Chocolate must not set on the heated wall of a tank, so a strip on each of two turning blades wipes it.

Datum: tank axis, with x along a radius.

- Wall: radius 574 mm, rolled and welded, so not perfectly round.
- The blade offers a flat face parallel to x and 30 mm ahead of it, from x = 490 to 550 mm and 930 mm high. The strip lies on its leading side.
- Four 9 mm holes at x = 525 mm, 280 mm apart, the first 45 mm from the lower end, take M8 bolts through a 25 mm wide clamp bar.
- Speed about 24 rpm, in chocolate at 45 °C.
- Must not scratch polished steel; food contact.
- Two per tank, 240 a year.

A rolled wall wanders, so a rigid edge would rub in one place and miss in another. This strip is soft instead: food-grade TPU, which bends, stands wear and does not scratch steel.

Its section is constant, so it can be extruded, sawn to 930 mm and drilled. The flat part is 8 mm thick and 44 mm wide, which gives the 25 mm clamp bar full support on both sides of the bolts.

From there a lip leans forward and meets the wall at about 40°, like a plane iron, to lift the chocolate off. It thins from about 5 mm at its root to 1.5 mm at the edge, so most of the bending happens near the wall. Unbent, the edge would reach radius 575.7 mm. It is therefore pressed back 1.7 mm and can follow dips of that depth.

CAD program (FreeCAD, mm):

```python
"""Scraper. x = 0 is the blade's inner edge, 490 mm from the tank's axis; y = 0 is the blade's flat face, 30 mm ahead of the radius, and -y points ahead; z = 0 is the lower end."""

import FreeCAD as App
import Part
from FreeCAD import Vector
from math import cos, radians, sin

BLADE_W = 60
BLADE_L = 930
BLADE_SCREW_X = 35
BLADE_PITCH = 280
SCRAPER_T = 8
SCRAPER_X = 16
LIP_L, LIP_ANGLE, LIP_EDGE = 39, 35, 1.5  # the soft lip leans outward at this angle from square to the blade's face, which makes 41 degrees with the wall at the unbent edge; the wall bends it back by 1.7
BLADE_SCREWS = [BLADE_L / 2 + k * BLADE_PITCH for k in (-1.5, -0.5, 0.5, 1.5)]


def blade_screws(y=0):
    return [
        Part.makeCylinder(4.5, 2 * SCRAPER_T, Vector(BLADE_SCREW_X, y, z), Vector(0, -1, 0))
        for z in BLADE_SCREWS
    ]


def scraper_section():
    along, across = sin(radians(LIP_ANGLE)), cos(radians(LIP_ANGLE))
    x, y = BLADE_W + LIP_L * along, -LIP_L * across
    return [(SCRAPER_X, 0), (SCRAPER_X, -SCRAPER_T), (BLADE_W - 1, -SCRAPER_T), (x - LIP_EDGE * across, y - LIP_EDGE * along), (x, y), (BLADE_W, 0)]


points = [Vector(x, y, 0) for x, y in scraper_section()]
section = Part.Face(Part.makePolygon(points + points[:1]))
scraper = section.extrude(Vector(0, 0, BLADE_L)).cut(blade_screws())

result = scraper
Part.show(result)
```
